Someone adjusting a gym backrest pulls this by hand, against a spring that rises to 39 N, to draw a lock pin back 12 mm. Measured from the pin guide's seat, the guide has a 25 mm shoulder ending at 32 mm and then a hexagon of 15 mm across flats up to 46 mm; the pin's M6 end runs from 52 to 60 mm and screws into a threaded insert of 7 mm diameter and 8 mm length. Sweaty hands and cleaning sprays are normal, and 2,000 are made a year.

A 50 mm round head gives fingers an edge to hook behind. It is low, with a 5 mm rim and a shallow dome that ends 66 mm from the guide's seat.

I mould it in PA6 with 30% glass, stiff enough for a thin head on a narrow neck, over the metal insert, so that the pull goes into a metal thread and not into plastic.

The neck starts at 32 mm and is 21 mm across there, so it comes to rest on the guide's shoulder and sets the pin's forward position. Its hexagon socket has 0.4 mm clearance a side at the mouth, which the draft narrows to 0.16 mm at the end of the guide's hexagon, and is 15 mm deep, so 2 mm of the guide's hexagon is still engaged at full pull.

The head is hollow underneath, with walls of about 2.5 to 3.5 mm, and a separate boss holds the insert. The faces are drafted, and the mould parts under the rim.

CAD program (CadQuery, mm):

```python
"""Knob."""

from math import asin, cos, radians, sin, tan
import cadquery as cq

HEX_FROM = 32
GUIDE_L = 46
HEX_AF = 15
STEM_TO = 52
NECK_D, SKIN = 21, 2.5
INSERT_D, INSERT_L, INSERT_BOSS = 7, 8, 11
KNOB_D, KNOB_RIM, KNOB_CROWN, KNOB_TO = 50, 5, 7, 66
DRAFT = 1


def at(z):
    """A level workplane at height z."""
    return cq.Workplane("XY", origin=(0, 0, z))


def dome(d, rim, crown, z):
    """A drafted disc with a domed top, standing on z."""
    top = d / 2 - rim * tan(radians(2 * DRAFT))
    rise = crown - rim
    r = (top**2 + rise**2) / (2 * rise)
    half = asin(top / r) / 2
    return (
        cq.Workplane("XZ", origin=(0, 0, z))
        .moveTo(0, 0)
        .lineTo(d / 2, 0)
        .lineTo(top, rim)
        .threePointArc((r * sin(half), crown - r + r * cos(half)), (0, crown))
        .close()
        .revolve(360, (0, 0, 0), (0, 1, 0))
    )


def recess(d, crown, z):
    """The hollow under such a dome."""
    return (
        cq.Workplane("XZ", origin=(0, 0, z))
        .polyline([(0, 0), (d / 2 - SKIN, 0), (d / 2 - SKIN - 0.3, crown - SKIN - 2), (d / 4, crown - SKIN - 1), (0, crown - SKIN - 1)])
        .close()
        .revolve(360, (0, 0, 0), (0, 1, 0))
    )


under = KNOB_TO - KNOB_CROWN
ceiling = KNOB_TO - SKIN - 1

head = dome(KNOB_D, KNOB_RIM, KNOB_CROWN, under).cut(recess(KNOB_D, KNOB_CROWN, under))

# A neck with a hexagon socket that turns the guide, corners on the y axis
socket = (
    at(HEX_FROM)
    .polygon(6, HEX_AF + 0.8, circumscribed=True)
    .extrude(GUIDE_L + 1 - HEX_FROM, taper=DRAFT)
    .rotate((0, 0, 0), (0, 0, 1), 30)
)
bore = at(GUIDE_L + 1).circle(HEX_AF / 2 + 0.1).extrude(ceiling - GUIDE_L, taper=DRAFT * 0.6)
neck = (
    at(HEX_FROM)
    .circle(NECK_D / 2)
    .extrude(ceiling + 1 - HEX_FROM, taper=-DRAFT)
    .cut(socket)
    .cut(bore)
)

# A boss for the plunger's insert
boss = at(STEM_TO).circle(INSERT_BOSS / 2).extrude(ceiling + 1 - STEM_TO, taper=-DRAFT)

result = (
    head.union(neck)
    .union(boss)
    .cut(at(STEM_TO).circle(INSERT_D / 2).extrude(INSERT_L))
    .cut(at(STEM_TO).circle(6 / 2).extrude(ceiling - STEM_TO))
)
```
